An M5 x 30 cap screw, with a head 8.5 mm across and 5 high, holds the front of a drone's boom under its wing, and is undone whenever the aircraft is packed. Between the screw's head and the boom lies a nylon rib, which must not be squeezed by the screw and whose bores can follow this part. The datum is the top of the boom's aluminium saddle, tapped M5 to a depth of 9.5 mm; the wing's outer surface is about 26 mm above it and has a 15.5 mm hole. The boom pulls down with up to 200 N when only its rear rotor is thrusting. The yearly need is 160.

Nylon creeps under a tightened screw, so the clamping force needs a metal path from the head to the saddle. A turned 6061 sleeve gives it. The sleeve stands on the saddle with a 9 mm shank and a 5.5 mm hole.

The head seats 22.5 mm up. That leaves 7.5 mm of screw in the saddle, one and a half diameters, and 2 mm of thread to spare. Above the seat is a cup of 15 mm, bored to 10 mm. Its rim, 28 mm up, covers the head by 0.5 mm and stands nearly 2 mm proud of the wing.

The cup's underside also carries the boom's pull into the rib: 200 N on about 110 mm² is 1.8 MPa. Its floor is 2 mm thick. The part is turned shank first and tumbled.

The part in FreeCAD (millimetres):

```python
"""Front bolt sleeve."""

import FreeCAD as App
import Part
from FreeCAD import Vector

M5_CLEAR = 5.5
BOOM_Z = -37
BOLT_TIP = -16.5
CUP_D = 15
SLEEVE_D = 9
FRONT_BOLT = (30, 19)
SADDLE_TOP = 28
CUP_FLOOR = 2


def sleeve_sizes(bolt):
    """Heights over a bolt sleeve's foot: the cup's underside, the bolt's seat and the cup's rim."""
    length, rim = bolt
    foot = BOOM_Z + SADDLE_TOP
    return BOLT_TIP + length - CUP_FLOOR - foot, BOLT_TIP + length - foot, rim - foot


CUP_BORE, BREAK = 10, 0.5


def sleeve_profile(bolt):
    under, _, rim = sleeve_sizes(bolt)
    shank, cup = SLEEVE_D / 2, CUP_D / 2
    return [(shank - BREAK, 0), (shank, BREAK), (shank, under), (cup, under), (cup, rim - BREAK), (cup - BREAK, rim)]


bolt = FRONT_BOLT

_, seat, rim = sleeve_sizes(bolt)
points = [Vector(r, 0, z) for r, z in [(0, 0), *sleeve_profile(bolt), (0, rim), (0, 0)]]
sleeve = Part.Face(Part.makePolygon(points)).revolve(Vector(0, 0, 0), Vector(0, 0, 1), 360)
sleeve = sleeve.cut(Part.makeCylinder(M5_CLEAR / 2, rim))
sleeve = sleeve.cut(Part.makeCylinder(CUP_BORE / 2, rim - seat, Vector(0, 0, seat)))

result = sleeve
Part.show(result)
```
